The electrics of a portable heater sit between a flat tank deck and a round barrel. This part closes the far side and carries the igniter.

Work from the middle of its lower edge, at the deck. Two steel supports end the box 150 mm either side. Their side flanges stand 94 mm from the centre plane, with 3.2 mm pilots for 4.2 mm tapping screws at x = ±141, heights 11 and 78. The supports are welded, and may be 1.5 mm out of place lengthwise. The barrel has a 103 mm radius, and its axis is 159 mm above the deck on the centre plane. Leave no gap over 3 mm along it.

The igniter, 150 g, fixes from outside with two 4.2 mm screws, 54 mm apart, centred at (10, 30). An earth stud will be welded on later. Dust and splashes are normal. 20,000 a year.

The awkward edge is the top, where a flat cover meets a round barrel. I fold the sheet inward at 88 mm height into a lip that reaches 19 mm in. Its edge then stops about 1 mm from the barrel, which closes the box without touching. The fold also stiffens the long edge.

The cover is 1.0 mm DC01 steel, 300 mm long, blanked and folded in a progressive die. It is powder coated only after the earth stud is welded on, with the stud masked, because the coat would keep both the weld and the earth wire from bare steel. It starts 0.5 mm above the deck, to clear the coating there.

Four slots, 7.5 × 5 mm, take the screws into the supports. Lengthwise they give a 4.2 mm screw about 1.6 mm each way, so a support 1.5 mm out of place still lines up.

Two plain 4.5 mm holes at x = -17 and 37, 30 mm up, hold the igniter on the inner face.

The part in CadQuery (millimetres):

```python
"""Back cover."""

import cadquery as cq

CLEAR = 4.5
SCREW_SLOT = (7.5, 5)  # under each screw into a support, for the scatter of its weld
BOX_L = 300
BOX_H = 88
BOX_T = 1
BOX_LIP = 19
BOX_SCREW_IN, BOX_SCREW_YS = 9, (11, 78)
IGNITER, IGNITER_PITCH = (10, 30), 54
COVER_HOLES = [(side * (BOX_L / 2 - BOX_SCREW_IN), y) for side in (-1, 1) for y in BOX_SCREW_YS]
IGNITER_HOLES = [(IGNITER[0] + side * IGNITER_PITCH / 2, IGNITER[1]) for side in (-1, 1)]


def side_cover():
    t = BOX_T
    return (
        cq.Workplane("YZ")
        .moveTo(0.5, 0)
        .lineTo(BOX_H - 2 * t, 0)
        .radiusArc((BOX_H, -2 * t), 2 * t)
        .lineTo(BOX_H, -BOX_LIP)
        .lineTo(BOX_H - t, -BOX_LIP)
        .lineTo(BOX_H - t, -2 * t)
        .radiusArc((BOX_H - 2 * t, -t), -t)
        .lineTo(0.5, -t)
        .close()
        .extrude(BOX_L / 2, both=True)
        .copyWorkplane(cq.Workplane("XY"))
        .pushPoints(COVER_HOLES)
        .slot2D(*SCREW_SLOT)
        .cutBlind(-t)
    )


cover = (
    side_cover()
    .copyWorkplane(cq.Workplane("XY"))
    .pushPoints(IGNITER_HOLES)
    .hole(CLEAR, BOX_T)
)

result = cover
```
